The robot's foot rolls 20° each way on two stub axles, one before and one behind a block in the ankle. Design the front one.

Datum: the block's front face, z = 0, outward positive. The block has a 10 H7 bore right through. A 12 mm pin crosses that bore, its centre at z = −24, with a 5.3 hole along your axis. The rear axle, with its end at z = −30.5, has an M5 thread facing you.

The foot's lug stands from z = 1 to 9, with a flanged plain bush (12 bore, flange 20 × 1) that ends at z = 9. The lug mustn't come off the axle.

With 1,750 N on the ball of the foot and the heel rods pulling, each axle bears 2.2 kN in its bush. Road grit and damp. 120 a year.

At the block's face the axle is thinnest and bends most. There it is 10 mm thick with a 5.5 hole, and 2.2 kN acting 4.5 mm out gives about 110 MPa. 42CrMo4 bar carries that with ease and needs no hardening for strength. The journal needs a hard skin all the same: nothing seals the bush, and road grit caught in it would score plain bar.

The stub is 10.04, pressed 17.5 mm into the block up to a shoulder. Its end stops 0.5 mm short of the cross pin. One countersunk M5 screw runs through axle and pin into the rear axle and draws the two together, so neither relies on its press fit alone.

The journal is 11.97 for the 12 mm bush, and 9.4 long. Its 26 mm head therefore stands 0.4 mm clear of the bush's end: it keeps the lug on, while the bush's flange takes the thrust.

All of it is round on one axis, so it is turned, drilled and countersunk from the head. Plain blackening would soon rust in the damp, so the axle is then nitrocarburised and oxidised, which leaves it black, hard and slow to rust. The 10.04 and 11.97 are its sizes after that.

CAD program (build123d, mm):

```python
"""Ankle trunnion."""

import math
from collections import namedtuple
from build123d import *

PRESS = 0.04
PITCH = {2: 0.4, 2.5: 0.45, 3: 0.5, 4: 0.7, 5: 0.8, 6: 1, 8: 1.25}
CLEAR = {2: 2.4, 2.5: 2.9, 3: 3.4, 4: 4.5, 5: 5.5, 6: 6.6, 8: 9}
CONE_HEAD = 2.24  # ISO 10642, times the thread
END_CAP = 3
CROSS_LONG = 24
CROSS_BORE, CROSS_SCREW, ANKLE_BUSH = 10, 5, (12, 14, 20, 9)  # a flanged bush to ISO 3547: bore, outside, flange, length
ANKLE_JOURNAL, ANKLE_HEAD, ANKLE_NECK = ANKLE_BUSH[0] - 0.03, 26, ANKLE_BUSH[3] + 0.4
CUT = Mode.SUBTRACT
Bore = namedtuple("Bore", "kind d depth through head sunk cone fit", defaults=(True, 0, 0, 0, "H7"))


def joined(runs):
    """A face from corners, chamfers and arcs (one, two or three points each), with straight lines between them."""
    edges = []
    for run, following in zip(runs, runs[1:] + runs[:1]):
        if len(run) > 1:
            edges.append(Edge.make_three_point_arc(*run) if len(run) == 3 else Edge.make_line(*run))
        if (run[-1] - following[0]).length > 1e-6:
            edges.append(Edge.make_line(run[-1], following[0]))
    face = Face(Wire(edges))
    return face if face.normal_at().Z > 0 else -face


def outline(points, radius=0):
    """A polygon. A third number rounds that corner, or chamfers it if negative."""
    runs = []
    for k, point in enumerate(points):
        r = point[2] if len(point) > 2 else radius
        here = Vector(*point[:2])
        a, b = ((Vector(*points[j % len(points)][:2]) - here).normalized() for j in (k - 1, k + 1))
        half = math.radians(a.get_angle(b)) / 2
        if r > 0:
            runs.append([here + a * (r / math.tan(half)), here + (a + b).normalized() * (r / math.sin(half) - r), here + b * (r / math.tan(half))])
        else:
            runs.append([here - a * r, here - b * r] if r else [here])
    return joined(runs)


def half_section(profile):
    return Plane.XZ * outline([(p[0] / 2, *p[1:]) for p in profile])


def turned(profile, mode=Mode.ADD):
    """Revolves a profile of (diameter, z) about z."""
    revolve(half_section(profile), Axis.Z, mode=mode)


def holes(places, bore):
    """Sinks one kind of hole at each place; z of a place points out of the metal."""
    d, depth = bore.d, bore.depth
    mouth = [(bore.head, 0), (bore.head, -bore.sunk), (d, -bore.sunk)] if bore.sunk else [(bore.cone, 0), (d, (d - bore.cone) / 2)] if bore.cone else [(d, 0)]
    end = [(d, -depth), (0, -depth)]
    if not bore.through:
        core, deeper = (d - PITCH[d], depth + 2 * PITCH[d]) if bore.kind == "tap" else (d - 0.2, depth + 1) if bore.kind == "ream" else (d, depth)
        end = ([(d, -depth), (core, -depth)] if core < d else []) + [(core, -deeper), (0, -deeper - core / 2 / math.tan(math.radians(59)))]
    with Locations(*places):
        add(Solid.revolve(half_section([(0, 0), *mouth, *end]), 360, Axis.Z), mode=CUT)


def countersunk(places, thread, depth):
    holes(places, Bore("drill", CLEAR[thread], depth, cone=round(CONE_HEAD * thread, 2)))


TRUNNION_TOP, TRUNNION_END = ANKLE_NECK + END_CAP, ANKLE_BUSH[0] / 2 + 0.5 - CROSS_LONG


def trunnion():
    """Pressed into the block up to its shoulder. One screw draws the front one and the rear one together."""
    stub = CROSS_BORE + PRESS
    turned([(0, TRUNNION_TOP), (ANKLE_HEAD, TRUNNION_TOP, -0.8), (ANKLE_HEAD, ANKLE_NECK), (ANKLE_JOURNAL, ANKLE_NECK), (ANKLE_JOURNAL, 0), (stub, 0), (stub, TRUNNION_END, -0.6), (0, TRUNNION_END)])


with BuildPart() as p:
    trunnion()
    countersunk([Pos(0, 0, TRUNNION_TOP)], CROSS_SCREW, TRUNNION_TOP - TRUNNION_END)

result = p.part
```
